Eight magnet arcs are bonded round this part, which joins them to a motor's shaft and closes their magnetic circuit. Lengths run from its front end.
- Shaft seat 24.04 mm, with 114 mm of its length for this part. A 3 mm wide key, standing 1.2 mm out of the shaft near the rear end, marks the poles' angle.
- Arcs: 21.2 mm inside radius, 84° wide, in two rows of four, each row 57 mm long. The rear row is turned 7.5° from the front one.
- Each arc must be held at its angle while the adhesive cures. Only the 6° between arcs is free.
- Each pole carries about 1.7 mWb, steady relative to this part.
- Peak torque 10.8 N m, reversing; 4000 rpm.
- Needed: 1,500 a year.

Since the field stands still in the rotor, solid steel does the job and no laminations are needed. S355 bar is turned to 42.3 mm, which leaves 0.05 mm under the arcs for adhesive. The 9.15 mm wall carries half a pole's flux at 0.00085 / (0.00915 × 0.114) = 0.81 T.

The bore is 24 mm, so the core shrinks onto the shaft with 0.04 mm. That gives about 116 MPa of pressure and a grip of over 1,000 N m. The torque therefore never reaches the key, and the broached keyway, 3.04 mm wide, only sets the angle.

Eight holes of 2 mm, each 4 mm deep, take pins between the arcs. The free 6° is 2.2 mm wide at that radius, so a 2 mm pin fits closely. The holes lie at the middle of each row, and a jig set by the keyway drills both rows with their 7.5° offset.

The part in CadQuery (millimetres):

```python
"""Rotor core. The keyway sets the poles to the shaft's key; the shrink fit carries the torque."""

import math
import cadquery as cq

LEAD_IN = 0.5
SEAT_PLAY = 0.02
SHEET_T = 0.5
SHEETS = 228
STACK_L = SHEETS * SHEET_T
SLOTS, POLES = 24, 4
SLOT_PITCH = 360 / SLOTS
CORE_D = 42.3
CORE_BORE = 24
ROW_L, ROW_TURNS = STACK_L / 2, (-SLOT_PITCH / 4, SLOT_PITCH / 4)
ROW_PIN_D = 2
ROW_PIN_SUNK = 4
SMALL_KEY = 3
SMALL_KEY_ROOM = 1.4


def blind_hole(drill, depth, tip=140):
    """A drilled hole from x = 0 inward along -x, with its point."""
    point = drill / 2 / math.tan(math.radians(tip / 2))
    return (
        cq.Workplane("XY")
        .polyline([(0, 0), (0, drill / 2), (-depth, drill / 2), (-depth - point, 0)])
        .close()
        .revolve(360, (0, 0), (1, 0))
    )


POLE_ANGLES = [k * 360 / POLES for k in range(POLES)]

core = (
    cq.Workplane("XY")
    .circle(CORE_D / 2)
    .circle(CORE_BORE / 2)
    .extrude(STACK_L)
    .faces("|Z")
    .edges()
    .chamfer(LEAD_IN)
)

keyway = cq.Workplane("XY").box(
    CORE_BORE / 2 + SMALL_KEY_ROOM, SMALL_KEY + 2 * SEAT_PLAY, STACK_L, centered=(False, True, False)
)
core = core.cut(keyway)

pin_hole = blind_hole(ROW_PIN_D, ROW_PIN_SUNK, tip=118)
for row, turn in enumerate(ROW_TURNS):
    row_hole = pin_hole.translate((CORE_D / 2, 0, (row + 0.5) * ROW_L))
    for pole in POLE_ANGLES:
        core = core.cut(row_hole.rotate((0, 0, 0), (0, 0, 1), pole + 180 / POLES + turn))

result = core
```
